Design the housing for the shoulder worm drive of a robot arm, which stands on a turret and works in rain; the yearly need is 20. Taking the shoulder axis as datum, a worm wheel 90 across and 18 wide turns at the middle, one 25 × 47 × 12 bearing lies 14 to 26 to the right, and a separate cover with the other bearing closes the left at 24, centred in a 92 bore. The worm lies fore and aft 53.5 below, in 28 mm bearings from 58 ahead to 30 aft; a gear case joins at 60 ahead with M4 screws at ±15 across, 41 and 66 down, the turret plate lies 109 down with M5 screws at ±12 across, 51 ahead and 21 aft, and a 7 mm encoder head enters from behind, 13.5 to the right. The arm's two cheeks turn beside the housing, 31 to each side, with 31.5 mm bosses that reach in to the bearings, and the bridge between the cheeks passes 56 from the axis. Peak torque is 170 Nm, which is 4 kN along the worm.

Worm and wheel must hold their 53.5 mm centre distance under 4 kN, so both bores are cut in one piece of 6061 on the mill.

The drum is an octagon, 100 across flats. Its 91.4 mm bore clears the wheel by 0.7 mm and leaves 4.3 mm at the flats, and the corners have room for the cover's M3 screws. There are six of them, as the two lower corners lie over the worm.

The worm's bore is 28 mm right through from the front to the rear bearing's shoulder, so worm and bearings slide in from one side and the two seats line up.

Below the worm, pockets from both sides leave a 4 mm web between thick ends, where the four M5 threads sit. At 170 Nm the two rear screws act 81 mm from the front edge and pull about 1 kN each. The right wall is 3 mm thick around a 55 mm bearing boss. All of it is anodised black.

CAD program (FreeCAD, mm):

```python
"""Turret body."""

import math
import FreeCAD as App
import Part
from FreeCAD import Vector

SHOULDER_OFFSET = 53.5
TURRET_Y = -50
TURRET_TOP, TURRET_SCREWS = 274, [(x, y) for x in (-12, 12) for y in (-36, 36)]
SHOULDER_Y, SHOULDER_Z, DRUM_AF, DRUM_X, DRUM_PCD = -35, 383, 100, 29, 99
CASE_Y = (-80, -60)
CASE_SCREWS = [(x, z) for x in (-15, 15) for z in (-41, -66)]
DRUM_BORE = 92
SHOULDER_ENCODER = (-13.5, 0)
PITCH = {3: 0.5, 4: 0.7, 5: 0.8}
LEAD_IN = 0.5
PRESS = 0.02


def polar(r, angle, centre=(0, 0)):
    return centre[0] + r * math.cos(math.radians(angle)), centre[1] + r * math.sin(math.radians(angle))


def bolt_circle(d, count, start=0, centre=(0, 0)):
    return [polar(d / 2, start + 360 * k / count, centre) for k in range(count)]


AXES = {"X": Vector(1, 0, 0), "Y": Vector(0, 1, 0), "Z": Vector(0, 0, 1)}


def spot(point, at, axis):
    u, v = point
    return Vector(*{"X": (at, u, v), "Y": (u, at, v), "Z": (u, v, at)}[axis])


def disc(d, start, end):
    """A round slab about the X axis."""
    return Part.makeCylinder(d / 2, end - start, Vector(start, 0, 0), AXES["X"])


def slab(x0, x1, y0, y1, z0, z1, r=0):
    """A box, with a radius on its edges along X."""
    box = Part.makeBox(x1 - x0, y1 - y0, z1 - z0, Vector(x0, y0, z0))
    if r:
        box = box.makeFillet(r, [e for e in box.Edges if e.BoundBox.XLength > 1])
    return box


def holes(points, d, face, depth, axis="Z"):
    """A hole at each point, from the face toward the sign of depth."""
    way = AXES[axis] * math.copysign(1, depth)
    return [Part.makeCylinder(d / 2, abs(depth), spot(p, face, axis), way) for p in points]


def tapped(points, m, face, depth, axis="Z"):
    """Blind threads, with the tap drill two pitches deeper."""
    length, core = abs(depth), m - PITCH[m]
    end = length + 2 * PITCH[m]
    way = AXES[axis] * math.copysign(1, depth)
    tools = []
    for point in points:
        p = spot(point, face, axis)
        thread = Part.makeCylinder(m / 2, length, p, way)
        drill = Part.makeCylinder(core / 2, end - length, p + way * length, way)
        tip = Part.makeCone(core / 2, 0, 0.18 * core, p + way * end, way)
        tools.append(thread.fuse(drill).fuse(tip))
    return tools


def seat(points, d, face, depth, axis="Z"):
    """Bores that fit, with a lead-in."""
    way = AXES[axis] * math.copysign(1, depth)
    tools = []
    for point in points:
        p = spot(point, face, axis)
        lead = Part.makeCone(d / 2 + LEAD_IN, d / 2, LEAD_IN, p, way)
        bore = Part.makeCylinder(d / 2, abs(depth) - LEAD_IN, p + way * LEAD_IN, way)
        tools.append(lead.fuse(bore))
    return tools


CENTRE = [(0, 0)]
SHOULDER_WORM, SHOULDER_WORM_BEARINGS = (0, -SHOULDER_OFFSET), (CASE_Y[1] + 2, 22)
DRUM_SCREWS = bolt_circle(DRUM_PCD, 8, 22.5)[:5] + bolt_circle(DRUM_PCD, 8, 22.5)[7:]


def drum(start, end):
    points = [Vector(start, y, z) for y, z in bolt_circle(DRUM_AF / math.cos(math.pi / 8), 8, 22.5)]
    return Part.Face(Part.makePolygon(points + points[:1])).extrude(Vector(end - start, 0, 0))


base, face = TURRET_TOP - SHOULDER_Z, DRUM_X - 5

# Case, with a radius where it meets the slanted flats of the drum
case = drum(-20, 20).fuse(slab(-20, 20, CASE_Y[1], 35, base, -34)).removeSplitter()
slant = DRUM_AF / math.sqrt(2)  # |y| + |z| on a slanted flat
inner = [Vector(0, 34 - slant, -34), Vector(0, 35, 35 - slant)]
case = case.makeFillet(4.5, [e for e in case.Edges
                             if e.BoundBox.XLength > 1 and any((e.CenterOfMass - p).Length < 0.01 for p in inner)])
body = drum(-DRUM_X, face).fuse(case).removeSplitter()

body = body.cut(disc(DRUM_BORE - 0.6, -14, face))
body = body.cut(disc(DRUM_BORE - 0.6, 3 - DRUM_X, face).cut(disc(55, 3 - DRUM_X, face)))

tools = seat(CENTRE, DRUM_BORE, face, -2, "X")
tools += seat(CENTRE, 47 - PRESS, -14, -12.1, "X")
tools += holes(CENTRE, 34, -DRUM_X, 4, "X")
for x0, x1 in ((2, 20), (-20, -2)):
    deep = slab(x0, x1, -42, 12, base + 6, -74, r=7)
    wide = slab(x0, x1, -55, 30, base + 17, -74, r=7)
    tools.append(deep.fuse(wide).removeSplitter())
tools += holes([SHOULDER_ENCODER], 7.1, DRUM_AF / 2, -8, "Y")
tools += seat([SHOULDER_WORM], 28, CASE_Y[1], SHOULDER_WORM_BEARINGS[1] + 8 - CASE_Y[1], "Y")
tools += holes([SHOULDER_WORM], 22, SHOULDER_WORM_BEARINGS[1], 9, "Y")
tools += tapped(DRUM_SCREWS, 3, face, -6, "X")
tools += tapped(CASE_SCREWS, 4, CASE_Y[1], 8, "Y")
tools += tapped([(x, y + TURRET_Y - SHOULDER_Y) for x, y in TURRET_SCREWS], 5, base, 12)
for tool in tools:
    body = body.cut(tool)

result = body.removeSplitter()
Part.show(result)
```
